Hanger bars slide onto a turntable's head from outside and are clamped there. This part sits in the bar's slot and pulls its lips up against the head. Datum: turntable axis and underside of the head.

- Bar: 30 mm aluminium profile. Slot mouth 8 wide, lips 2 to 2.2 thick, about 16 wide behind them and narrowing toward the floor, 9 deep.
- Head: M6 screw on radius 65, reaching 8 below the underside; on radius 85 a 6.6 hole, 8 deep, for a guide.
- A spring round the screw pushes the part 3 mm away from the head when the screw is slackened by three turns, counted from where the part lies against the head with no bar between.
- It must stay aligned with the bar, which crews push on without looking.
- Room: radius 30 to 110.
- Screw tightened to 10 Nm, about 10 kN. The bar carries 160 N at radius 500.
- 800 a year.

With 2.2 mm of lip above it and 8 mm of screw, a 5 mm thickness lies between 2.2 and 7.2 mm down, so the M6 fills all five turns and its tip stays 1 mm off the slot's floor.

Five turns are few, so the steel must be strong. In 42CrMo4 at 30 HRC, two thirds of π × 6 × 5 mm² at 570 MPa in shear bears about 35 kN, over three times the clamping force. It is bought quenched and tempered, laser-cut in outline, then chamfered, drilled, tapped and reamed, and blackened. The laser cuts no holes, as it leaves a hard skin that spoils taps and reamers.

The part is 11 wide, so it holds 1.5 mm of each lip, and runs from radius 45 to 100. A 5.98 hole at radius 85 takes a pressed 6 mm dowel, which slides in the head's hole and keeps the part pointing outward.

The lower edges have 1 mm chamfers to clear the narrowing slot. The nose's upper edge has one too, to lead in under the lips.

The part in FreeCAD (millimetres):

```python
"""Tongue. Slot nut for a hanger bar. The turntable's axis is x = y = 0; z = 0 is the tongue's own underside, 7.2 below the head's when clamped on 2.2 lips.
Three turns of its screw, from where it lies against the head, open it; its dowel, loose in the head, keeps it pointing outward.
The nose leads in under the bar's lips, and the lower edges clear the slot's slanted webs."""

import FreeCAD as App
import Part
from FreeCAD import Vector

ARM_SCREW_R = 65
ARM_PIN_R = 85
TONGUE_W, TONGUE_T, TONGUE_IN, TONGUE_OUT, TONGUE_R = 11, 5, 45, 100, 2
TONGUE_EDGE, TONGUE_SINK = 1, 6.6  # lead-ins for the bar and the dowel
DOWEL_GRIP = 0.02


def polygon(points):
    points = [Vector(x, 0, z) for x, z in points]
    return Part.Face(Part.makePolygon(points + points[:1]))


tongue = Part.makeBox(TONGUE_OUT - TONGUE_IN, TONGUE_W, TONGUE_T, Vector(TONGUE_IN, -TONGUE_W / 2, 0))
tongue = tongue.makeFillet(TONGUE_R, [e for e in tongue.Edges if abs(e.CenterOfMass.z - TONGUE_T / 2) < 0.01])
tongue = tongue.makeChamfer(TONGUE_EDGE, [e for e in tongue.Edges if e.CenterOfMass.z < 0.01])

nose = polygon([(TONGUE_OUT - TONGUE_EDGE, TONGUE_T), (TONGUE_OUT, TONGUE_T), (TONGUE_OUT, TONGUE_T - TONGUE_EDGE)])
nose.translate(Vector(0, -TONGUE_W, 0))
tongue = tongue.cut(nose.extrude(Vector(0, 2 * TONGUE_W, 0)))

tongue = tongue.cut(Part.makeCylinder(3, TONGUE_T + 2, Vector(ARM_SCREW_R, 0, -1)))
tongue = tongue.cut(Part.makeCylinder((6 - DOWEL_GRIP) / 2, TONGUE_T + 2, Vector(ARM_PIN_R, 0, -1)))
tongue = tongue.cut(Part.makeCone(0, TONGUE_SINK / 2, TONGUE_SINK / 2, Vector(ARM_PIN_R, 0, TONGUE_T - TONGUE_SINK / 2)))

result = tongue
Part.show(result)
```
